- Screens the left side of a robotic mower's cutter, between drive wheel and tail, from feet.
- Datum: x outward and y rearward from a point 123 mm left of the mower's middle and 163 mm behind its drive axle; heights from the ground.
- Fixing: the tub's underside at height 112, with pilot holes for 4 mm screws at (10, ±22). A 2.5 mm flange of the blade fence lies under it and must be clamped too.
- Cutter guard: radius 119.5 about (-123, 1). It moves up and down past the inner side.
- Wheel: radius 120, its axis at y = -163, height 120.
- The shell's lower edge is at height 108 or more.
- Blade fence: its wall crosses beneath the guard at x = 33, and screens the cutter from height 32 to 61. Above that it has a notch for the guard, from y = -44 to 52.
- A green trim, 20 mm high, stands on a ledge at height 72, with three 2 mm pegs.
- A kick: 100 N inward at x = 76, height 72.
- Frost, sun and wet grass.

A kicked guard should give and spring back, so it is moulded in PP, with 2.5 mm walls. The grade must be an impact copolymer with a UV stabiliser: plain homopolymer turns brittle near 0 °C, and cracks in the sun.

The body is a hollow block, about 77 × 80 mm, open below. It rises from the ledge at 72 to 100, under the shell's edge. A foot flares out some 6 mm beneath the ledge, down to 62. On the inner side it flares far less and stays about 2 mm from the cutter's guard. That gap is tight, so a kick with the cutter raised has to be tested.

Two 15 mm towers rise to 109.5 and press the fence's flange against the tub, so one pair of screws holds both parts here. The screws go up through 10 mm bores, and their heads sit near the top, so short screws do. The kick bends the towers with 100 × 34 = 3,400 N mm, about 6 MPa over both. A rib runs outward from each tower to the wall.

Three 2.25 mm holes in the ledge take the trim's pegs.

CAD program (build123d, mm):

```python
"""Left guard."""

import math
from build123d import *

WALL = 3
TRIM_WALL = 2.5
DRAFT, CORE_DRAFT = 1, 0.6
GLUE_GAP = 0.25
CLEAR = 4.5
REAR_FLOOR = 112
SIDE_GUARD_Z = (62, 72, 100)
SIDE_GUARD = ((0, -36, 6), (75, -36, 12), (77, 24, 30), (56, 44, 12), (0, 44, 6))
SIDE_POSTS, SIDE_TOWER = ((10, -22), (10, 22)), (15, 10)
FENCE_Z = REAR_FLOOR - TRIM_WALL


def lean(height, draft=DRAFT):
    return abs(height) * math.tan(math.radians(draft))


def outline(corners, inset=0.0, z=0.0):
    """A flat face with the corners (x, y, radius), moved in by inset."""
    points = [Vector(x, y, z) for x, y, _ in corners]
    hand = math.copysign(1, sum(a.cross(b).Z for a, b in zip(points, points[1:] + points[:1])))
    bends = []
    for k, (point, (_, _, radius)) in enumerate(zip(points, corners)):
        come, go = (point - points[k - 1]).normalized(), (points[(k + 1) % len(points)] - point).normalized()
        n1, n2 = (Vector(-way.Y, way.X) * hand for way in (come, go))
        mitre, convex = (n1 + n2) / (1 + n1.dot(n2)), math.copysign(1, come.cross(go).Z * hand)
        radius = max(radius - convex * inset, 0.5) * convex if radius else 0
        centre = point + mitre * (inset + radius)
        bends.append([centre - n * radius for n in (n1, mitre.normalized(), n2)])
    edges = []
    for before, bend in zip(bends[-1:] + bends, bends):
        edges.append(Edge.make_line(before[2], bend[0]))
        if (bend[2] - bend[0]).length > 1e-6:
            edges.append(Edge.make_three_point_arc(*bend))
    return Face(Wire(edges))


def drafted(corners, *levels):
    """A solid with that outline through the levels (z, inset)."""
    return Solid.make_loft([outline(corners, inset, z).outer_wire() for z, inset in levels], ruled=True)


def sharp(points):
    return [(a, b, 0) for a, b in points]


def posts(points, d, start, end, draft=DRAFT, mode=Mode.ADD):
    """Round posts that are d across at start and widen by the draft toward end; a point with a third number starts that much higher."""
    solids = []
    for x, y, *rise in points:
        foot = Plane((x, y, start + sum(rise)), z_dir=(0, 0, end - start))
        solids.append(Solid.make_cone(d / 2, d / 2 + lean(end - start, draft), abs(end - start), foot) if draft else Solid.make_cylinder(d / 2, abs(end - start), foot))
    add(solids, mode=mode)


def holes(points, d, start, end):
    posts(points, d, start, end, 0, Mode.SUBTRACT)


def rib(a, b, root, tip, thick=2.0):
    """A drafted rib from a to b."""
    run = Vector(b) - Vector(a)
    corners = sharp([(0, -thick / 2), (run.length, -thick / 2), (run.length, thick / 2), (0, thick / 2)])
    return Plane(Vector(a), x_dir=run, z_dir=(0, 0, 1)).location * drafted(corners, (root, 0), (tip, lean(tip - root, 0.7)))


SIDE_PEGS = ((52, -37.3), (77.4, -10), (67.5, 35.2))

(foot, ledge, top), (tower, bore) = SIDE_GUARD_Z, SIDE_TOWER
skirt = [(x + 5 * (x == 0), y, r) for x, y, r in SIDE_GUARD]
with BuildPart() as room:
    add(drafted(skirt, (foot, TRIM_WALL - 6.2), (ledge - TRIM_WALL, TRIM_WALL - 6)))
    add(drafted(SIDE_GUARD, (foot, TRIM_WALL - 0.2), (top - 4, TRIM_WALL + 0.4), (top - TRIM_WALL, TRIM_WALL + 2)))
    posts(SIDE_POSTS, tower + 0.8, ledge + 6, top, 0.5, Mode.SUBTRACT)  # the towers go on inside, each with a rib
    add([rib((x, y), (100, y), top, ledge + 7) for x, y in SIDE_POSTS], mode=Mode.SUBTRACT)
with BuildPart() as guard:
    add(drafted(SIDE_GUARD, (ledge, 0), (top, lean(top - ledge))))
    fillet(guard.edges().group_by(Axis.Z)[-1], 4)
    add(drafted(skirt, (foot, -6.2), (ledge - 1, -6), (ledge, -5.2)))
    posts(SIDE_POSTS, tower, FENCE_Z, top - 2)  # towers that clamp the fence to the tub
    add(room.part, mode=Mode.SUBTRACT)
    posts(SIDE_POSTS, bore, FENCE_Z - WALL, ledge + 5, CORE_DRAFT, Mode.SUBTRACT)
    holes(SIDE_POSTS, CLEAR, top, FENCE_Z)
    holes(SIDE_PEGS, 2 + GLUE_GAP, ledge - TRIM_WALL - 1, ledge)

result = guard.part
```
